- Heel spring of a child's prosthetic foot and cover of its mounting screw. The clinic swaps it by hand to change the heel's firmness.
- Datum: screw's axis; heights from the heel's sole.
- Steel spring tail above: underside 23.1 mm high at 8 mm behind the axis, 24.5 at 27. It takes the force.
- Metal seat on the axis: 16 mm across, lower face at 18.1 mm. A groove 14.6 mm in diameter runs round it from 20.3 to 21.9 mm.
- Screw head, 13 mm across: its lower end is at 12 mm when tight, and at 2.5 mm in transport.
- The back of the heel is about 35 mm behind; light foam surrounds the part and can't hold it.
- Give: at least 2 mm at 270 N. It bears 710 N a step, 970 N for two million cycles and 1,610 N once, and the head must never strike the ground.
- Sweat. 2,000 fitted a year, in three firmnesses.

Firmness should change without a new shape, so one mould serves three grades of nitrile rubber: 60, 70 and 75 Shore A.

Behind the screw a column rises from the sole to the spring's tail. At its top it has about 200 mm², so 710 N gives 3.6 MPa. An 11 mm hollow evens its walls. I estimate 2.7 mm of give at 270 N for the medium grade and 2.1 mm for the firm one, which is about 1.3 times as stiff; both are to be tested. 80 Shore A, 1.7 times as stiff, would give only 1.6 mm. Rubber commonly varies by 5 Shore A, so a firm batch can come out that hard, or as soft as the medium grade. A piece of each batch is therefore pressed with 270 N and the batch graded by its give; under 2 mm it is rejected.

A tread 2 mm thick and 21.5 mm wide runs out to the back of the heel, so rubber lands before foam.

Ahead of the column a cup covers the screw. Its well is 14.8 mm wide between four flats, and 16.8 mm round the seat's rim. Its floor is 2.5 mm thick, and the head just touches it in transport. With the screw tight, the heel can sink 9.5 mm before that floor cushions the head.

The foam can't hold the part, so four lips at the cup's mouth, 14.8 mm apart, snap 0.6 mm deep into the seat's groove. Being rubber, they strip off the mould's core.

CAD program (CadQuery, mm):

```python
"""Heel insert. The axis of the screw, here called the bolt, is x = y = 0, and the back of the heel is at +x. The heel's sole is at z = 6, so heights here are 6 more than those from the sole."""

import math
import cadquery as cq

HEEL_HEIGHT = 6
BUILD_HEIGHT = 40
BOSS_TOP = HEEL_HEIGHT + BUILD_HEIGHT
BOSS_T, KEEL_T, SPRING_T, SEAT_T = 3.5, 11, 2.4, 5  # the bolt clamps these four in series, all metal
KEEL_TOP = BOSS_TOP - BOSS_T
SPRING_TOP = KEEL_TOP - KEEL_T
SEAT_TOP = SPRING_TOP - SPRING_T
SEAT_BOTTOM = SEAT_TOP - SEAT_T
SEAT_FACE = BOSS_TOP - 20  # under the bolt's head when it is tight
RIM_TOP = BOSS_TOP + 20
LEAD_IN = 0.5
EDGE_BREAK = 0.3
SEAT_D = 16
CATCH_D, CATCH_W, CATCH_Z = 14.6, 1.6, SEAT_BOTTOM + 2.2  # a groove round the washer, which the heel insert snaps into
SPRING_REAR = 27
SPRING_W = 36
SPRING_TAIL_T = 1
BOLT_HEAD_H = 8
BOLT_BACKED_OFF = 9.5  # how far the bolt is unscrewed in transport, as it is drawn here
BOLT_HEAD_Z = SEAT_FACE - BOLT_BACKED_OFF
INSERT_W, INSERT_REAR, INSERT_TOP_REAR, INSERT_REAR_R, INSERT_DRAFT = 19.5, 30.5, 25.5, 7, 1
INSERT_GRIP, INSERT_STEP_X = 0.1, 9
TREAD_W, TREAD_T, TREAD_REAR = 21.5, 2, 40  # the skin trims its rear
TREAD_TOP = HEEL_HEIGHT + TREAD_T
WELL_D, HOLLOW_X, HOLLOW_D, HOLLOW_FLOOR = SEAT_D + 0.8, 17, 11, 9  # room for the bolt's head, and a hollow that evens the walls
WELL_FLATS, LIP_H = CATCH_D + 0.2, CATCH_W - 0.1  # at the mouth the well's four flats are lips, 0.6 deep in the seat's groove
INSTEP = [
    (-114, -6, 24, 15, 6, 12, 2.6),
    (-106, -16, 28, 14, 6.5, 18, 2.6),
    (-98, -25, 30, 14, 7, 22.2, 2.6),
    (-88, -30.5, 31.5, 14, 7, 26, 2.5),
    (-76, -31.5, 31.5, 13, 8, 30.5, 2.4),
    (-64, -30.2, 30, 12, 10, 37, 2.2),
    (-50, -27.6, 27.2, 11, 14, 46.3, 2.1),
    (-36, -25, 24, 8, 18, 55, 2.1),
    (-20, -23, 21.6, 4, 20, 57, 2.1),
    (0, -19, 18, 0, 20, 48, 2.2),
    (16, -12, 12, 0, 20, 36, 2.2),
]
ANKLE = [
    (0, -24, 33, 21.5),
    (7, -26, 34.8, 22.8),
    (15, -28, 35.8, 23.4),
    (24, -30, 35.6, 23.4),
    (34, -32, 33.2, 22.4),
    (44, -34.5, 29.6, 21.2),
    (50, -36, 28.9, 21.2),
    (58, -35.3, 29.2, 21.8),
    (67, -32.4, 29.5, 22.6),
]
ANKLE_X, ANKLE_FULLNESS = 2, 2.35
SOLE = [(-136, -0.6), (-120, -0.6), (-104, -0.3), (-92, 0), (-80, 0.1), (-68, 0.6), (-50, 2.6), (-32, 5.2), (-16, 6.2), (-4, 6), (8, 6), (20, 6), (36, 6)]
ARCH_X, ARCH_LENGTH, ARCH_HEIGHT, ARCH_Y = -38, 72, 5, 24  # the inner arch
TOES = [
    (-134.2, 18.4, 19, 9.6, 13, 19.2),
    (-129, 4, 4.8, 6.5, 12.4, 19.6),
    (-121.8, -6.8, -6.4, 6.3, 11, 17),
    (-111.2, -17.4, -15, 6.8, 10.5, 15),
    (-99.5, -24.8, -23.5, 6.4, 10.3, 13),
]
TOE_LENGTH, TOE_FULLNESS, TOE_RAKE = 32, 2.6, 0.15
TOE_RISE = [(-0.1, -0.55), (0.25, 0), (0.5, 0.48), (0.75, 0.84), (1, 1), (1.5, 0.9)]
ANKLE_BLEND, TOE_BLEND, CREASE_BLEND, SOLE_BLEND = 9, 2.5, 2, 4.5
RIBS = [
    (0, -180, 0, 16, 16),
    (8, -120, 0, 12, 16),
    (15, -70, -5, 14, 16),
    (22, -42, -20, 24, 14),
    (29, -28, -30, 48, 10),
    (36, -20, -30, 75, 7),
    (45, -15.3, -26, 89, 6),
    (68, -7.5, -22, 104, 6),
    (92, 0.6, -20, 116, 6),
    (114, 6.3, -14, 122, 6),
    (126, 10.5, 12, 121, 6),
    (134, 16, 30, 92, 8),
    (140, 23, 30, 60, 12),
    (147, 36, 20, 28, 19),
    (154, 65, 5, 14, 19),
    (161, 115, 0, 12, 16),
    (169, 180, 0, 16, 16),
]
RINGS = [(0, 0.05, 0, -90, -90), (5, 0.45, 0, -90, -90), (10, 0.82, 0, -90, -75), (14, 0.97, 0, -68, -52), (18, 1, 0, -28, -34), (22, 1, 0, 10, -16), (26, 0.985, 0.01, 48, -2), (31, 0.9, 0.06, 72, 3), (37, 0.7, 0.2, 68, 4), (43, 0.43, 0.41, 46, 3), (49, 0.18, 0.68, 21, 2), (55, 0, 1, 0, 0)]
KNEE_RING, SEAM_RIBS = 14, (0, 22, 40, 88, 130, 147, 169)


def along(rows, s):
    """The row at s, on a smooth curve through the rows."""
    s = min(max(s, rows[0][0]), rows[-1][0])
    k = min(sum(row[0] <= s for row in rows) - 1, len(rows) - 2)
    p, a, b, q = rows[max(k - 1, 0)], rows[k], rows[k + 1], rows[min(k + 2, len(rows) - 1)]
    step = b[0] - a[0]
    t = (s - a[0]) / step
    w, wa, wb = t * t * (3 - 2 * t), t * (1 - t) ** 2 * step / (b[0] - p[0]), t * t * (t - 1) * step / (q[0] - a[0])
    return [a[i] + (b[i] - a[i]) * w + (b[i] - p[i]) * wa + (q[i] - a[i]) * wb for i in range(1, len(a))]


def blend(a, b, width):
    """Two bodies as one, with a fillet between them; each is given as the distance outside it."""
    return min(a, b) - (max(width - abs(a - b), 0) / width) ** 3 * width / 6


def oval(fullness, *axes):
    """Distance outside an oval; each axis is (offset from the middle, half size). Fullness 2 is an ellipse."""
    size = sum(abs(offset / half) ** fullness for offset, half in axes) ** (1 / fullness) or 1e-9
    return (size - 1) / (math.hypot(*(abs(offset / half / size) ** (fullness - 1) / half for offset, half in axes)) or 1)


def instep(x, y, z):
    outer, inner, crest, mid, top, fullness = along(INSTEP, x)
    past_end = max(INSTEP[0][0] - x, x - INSTEP[-1][0], 0)
    return oval(fullness, (y - crest, inner - crest if y > crest else crest - outer), (z - mid, top - mid if z > mid else 2 * mid + 2), (past_end, 4))


def ankle(x, y, z):
    front, back, half = along(ANKLE, z)
    return oval(ANKLE_FULLNESS, (x - ANKLE_X, back - ANKLE_X if x > ANKLE_X else ANKLE_X - front), (y, half))


def toe(x, y, z, tip, y_tip, y_root, half, nail_top, root_top):
    t = min((x - tip) / TOE_LENGTH, 1.5)
    top = nail_top + (root_top - nail_top) * along(TOE_RISE, t)[0]
    mid, nose = 0.3 * top + 3.8, 1.15 * half
    return oval(TOE_FULLNESS, (y - y_tip - (y_root - y_tip) * t, half), (z - mid, top - mid if z > mid else mid + 3.5), (min(x - tip - nose + TOE_RAKE * (z - mid - 1.5), 0), nose), (max(x - tip - 0.8 * TOE_LENGTH, 0), 0.7 * TOE_LENGTH))


def outside_skin(x, y, z):
    toes = toe(x, y, z, *TOES[0])
    for row in TOES[1:]:
        toes = blend(toes, toe(x, y, z, *row), CREASE_BLEND)
    upper = blend(blend(instep(x, y, z), ankle(x, y, z), ANKLE_BLEND), toes, TOE_BLEND)
    arch = ARCH_HEIGHT * max(1 - (2 * (x - ARCH_X) / ARCH_LENGTH) ** 2, 0) ** 2 * max(y / ARCH_Y, 0) ** 2
    return -blend(-upper, z - along(SOLE, x)[0] - arch, SOLE_BLEND)


def on_skin(start, way):
    """Where a line from a point inside the foot comes out."""
    at = lambda t: [s + t * w for s, w in zip(start, way)]
    near = far = 0
    gap = before = outside_skin(*start)
    while gap < 0:
        near, before, far = far, gap, far + max(-gap, 0.4)
        gap = outside_skin(*at(far))
    while abs(gap) > 0.001:
        near, before, far = far, gap, far - gap * (far - near) / (gap - before)
        gap = outside_skin(*at(far))
    return cq.Vector(*at(far))


def skin_point(rib, ring):
    angle, splay, reach, knee = along(RIBS, rib)
    share, rise, toe_slope, heel_slope = along(RINGS, ring)
    heelward = max(1 - reach / 60, 0) ** 2
    rise += heelward * (max((ring - KNEE_RING) / (RINGS[-1][0] - KNEE_RING), 0) ** 1.5 - rise)
    slope = math.radians(toe_slope + heelward * (heel_slope - toe_slope))
    z = knee + (RIM_TOP - knee) * rise + (2 * HEEL_HEIGHT - knee) * (1 - share) * (ring < KNEE_RING + 4)
    out, way = math.radians(angle), math.radians(angle + splay * share * math.cos(slope))
    return on_skin((-reach * share * math.cos(out), reach * share * math.sin(out), z), (-math.cos(way) * math.cos(slope), math.sin(way) * math.cos(slope), math.sin(slope)))


def skin_rings():
    return [[skin_point(rib, ring) for rib in range(RIBS[-1][0])] for ring in range(RINGS[-1][0] + 1)]


def ring_wire(points):
    """A smooth closed curve through the points, with an edge from each seam to the next."""
    at = lambda k: points[k % len(points)]
    edges = []
    for first, last in zip(SEAM_RIBS, SEAM_RIBS[1:]):
        count = last - first
        ways = [(at(k + 1) - at(k - 1)) * (count / 2) for k in (first, last)]
        edges.append(cq.Edge.makeSpline([at(first + k) for k in range(count + 1)], tangents=ways, parameters=[k / count for k in range(count + 1)], scale=False))
    return cq.Wire.assembleEdges(edges)


def skin():
    """The whole foot as one solid, flat on top."""
    rings = skin_rings()
    rings[0] = [cq.Vector(p.x, p.y, HEEL_HEIGHT) for p in rings[0]]
    return cq.Solid.makeLoft([ring_wire(ring) for ring in rings])


def heel_plug(proud):
    """The outline of the sole's recess, standing proud of it by so much: the tread, left long below and behind, and a tapered plug that runs up into the spring."""
    outlines = []
    r = INSERT_REAR_R + proud
    for z, rear in ((TREAD_TOP, INSERT_REAR + proud), (SPRING_TOP - SPRING_TAIL_T / 2, INSERT_TOP_REAR + proud)):
        half = INSERT_W / 2 + proud - (z - TREAD_TOP) * math.tan(math.radians(INSERT_DRAFT))
        outline = (
            cq.Workplane("XY", origin=(0, 0, z))
            .moveTo(0, -half)
            .lineTo(rear - r, -half)
            .tangentArcPoint((r, r))
            .lineTo(rear, half - r)
            .tangentArcPoint((-r, r))
            .lineTo(0, half)
            .threePointArc((-half, 0), (0, -half))
            .close()
        )
        outlines.append(outline.val())
    tread = cq.Workplane("XY", origin=(TREAD_REAR / 2, 0, 0)).slot2D(TREAD_REAR + TREAD_W, TREAD_W).extrude(TREAD_TOP)
    return cq.Workplane(obj=cq.Solid.makeLoft(outlines, True)).union(tread)


floor, top = BOLT_HEAD_Z - BOLT_HEAD_H, CATCH_Z + LIP_H

# the underside of the spring's tail, and all above it
spring = (
    cq.Workplane("XZ")
    .polyline([(SPRING_REAR, SPRING_TOP), (SPRING_REAR, SPRING_TOP - SPRING_TAIL_T), (SEAT_D / 2, SEAT_TOP), (SEAT_D / 2, SPRING_TOP)])
    .close()
    .extrude(SPRING_W, both=True)
)
step = (
    cq.Workplane("XY")
    .box(INSERT_REAR, INSERT_REAR, SEAT_T, centered=(False, True, False))
    .translate((INSERT_STEP_X - INSERT_REAR, 0, top))
)
well = (
    cq.Workplane("XY", origin=(0, 0, floor))
    .circle(WELL_D / 2)
    .extrude(top - floor)
    .intersect(cq.Workplane("XY").rect(WELL_FLATS, WELL_FLATS).extrude(top))
)
# room for the seat's rim under the lips
rim_room = cq.Workplane("XY", origin=(0, 0, CATCH_Z)).circle(WELL_D / 2).extrude(-(CATCH_Z - SEAT_BOTTOM + EDGE_BREAK))
# their lead-in
lead_in_h = LEAD_IN + EDGE_BREAK
lead_in = cq.Workplane(obj=cq.Solid.makeCone(WELL_FLATS / 2 - EDGE_BREAK, SEAT_D / 2, lead_in_h, cq.Vector(0, 0, top - lead_in_h)))
hollow = (
    cq.Workplane("XY", origin=(HOLLOW_X, 0, HOLLOW_FLOOR))
    .circle(HOLLOW_D / 2)
    .extrude(SPRING_TOP - HOLLOW_FLOOR, taper=-INSERT_DRAFT / 2)
)

result = (
    heel_plug(INSERT_GRIP)
    .intersect(cq.Workplane(obj=skin()))
    .cut(spring)
    .cut(step)
    .cut(well)
    .cut(rim_room)
    .cut(lead_in)
    .cut(hollow)
)
```
